A cross member near each end of a small driverless vehicle carries two swivel castors. Zero is the middle of the beam, on the line through both castor pins.

1. It spans 544 mm between the chassis side plates and is welded to them.
2. The castors bolt up from below at ±197 mm. Each plate has four M8 holes, 80 mm apart across the vehicle and 60 along it. The mounting face is 104 mm above the floor.
3. One castor can press up with 1650 N when the load stands to one side. Its wheels meet the floor 30 mm from its pin, and can trail to any side.
4. A drive unit turns about an upright axis 212 mm inboard of the castor line. At this height it sweeps a circle of 185 mm radius, which must stay free.
5. A junction box sits on top, on two M4 screws at ±81 mm, 8 mm outboard of the line.
6. 200 are needed a year.

A channel folded from 4.76 mm S235 gives a flat face for the castors below and two stiffening flanges above. It is 114 mm wide and 32 mm high.

The drive unit's circle comes within 27 mm of the castor line, so the inboard flange and part of the web are cut away between ±125 mm. The cut has sloping sides and rounded corners, and leaves 11 mm to the circle at its closest.

That cut sets the weakest section, with one flange and 73 mm of web: W is about 1300 mm³. With 1650 N on one castor, its wheels trailing 30 mm inboard of the pin, and the ends taken as free to turn, the moment where the cut begins is 127 N m. That gives 98 MPa, against a yield of 235.

The castor holes are 10.5 mm, for the collars of M8 weld nuts on top, so castors can be changed from below with one key.

CAD program (CadQuery, mm):

```python
"""Castor beam."""

import cadquery as cq

SIDE = 4.76
BEND_RADIUS = {SIDE: 5}
WELD_NUTS = {8: (14, 6.5, 10.5, 0.9)}  # DIN 929: across flats, height, the hole for its collar, the collar's height
CHASSIS_X = 277
INNER_X = CHASSIS_X - SIDE
CASTOR_X = 197
CASTOR_Y = 697
CASTOR_HOLES = [(x, y) for x in (-40, 40) for y in (-30, 30)]  # castor plate 100 x 85, holes 80 x 60
UNITS = {"Junction box": (150, 40, 26)}  # width, height, depth of each case
NOSE_BOX_Y = 705  # the junction box on the castor beam


def shifted(points, du=0, dv=0):
    return [(u + du, v + dv) for u, v in points]


def ears(unit):
    """The two screw holes of a bought case."""
    return [(s * (UNITS[unit][0] / 2 + 6), 0) for s in (-1, 1)]


channel = (
    cq.Workplane("YZ")
    .workplane(offset=-INNER_X)
    .polyline([
        (-57, 32), (-57, 0), (57, 0), (57, 32),
        (57 - SIDE, 32), (57 - SIDE, SIDE), (-57 + SIDE, SIDE), (-57 + SIDE, 32),
    ])
    .close()
    .extrude(2 * INNER_X)
    .edges("|X").edges(">>Z[-2]").fillet(BEND_RADIUS[SIDE])
    .edges("|X").edges("<Z").fillet(BEND_RADIUS[SIDE] + SIDE)
)

# the bogie swings past
window = (
    cq.Workplane("XY")
    .polyline([(-125, -70), (125, -70), (125, -42), (70, -16), (-70, -16), (-125, -42)])
    .close()
    .extrude(32)
    .edges("|Z").edges(">>Y[-2]").fillet(5)
    .edges("|Z").edges(">Y").fillet(20)
)

result = (
    channel.cut(window)
    .copyWorkplane(cq.Workplane("XY"))
    .pushPoints(shifted(CASTOR_HOLES, -CASTOR_X) + shifted(CASTOR_HOLES, CASTOR_X))
    .circle(WELD_NUTS[8][2] / 2)
    .cutBlind(SIDE)
    .copyWorkplane(cq.Workplane("XY"))
    .pushPoints(shifted(ears("Junction box"), 0, NOSE_BOX_Y - CASTOR_Y))
    .circle(4 / 2)
    .cutBlind(SIDE)
)
```
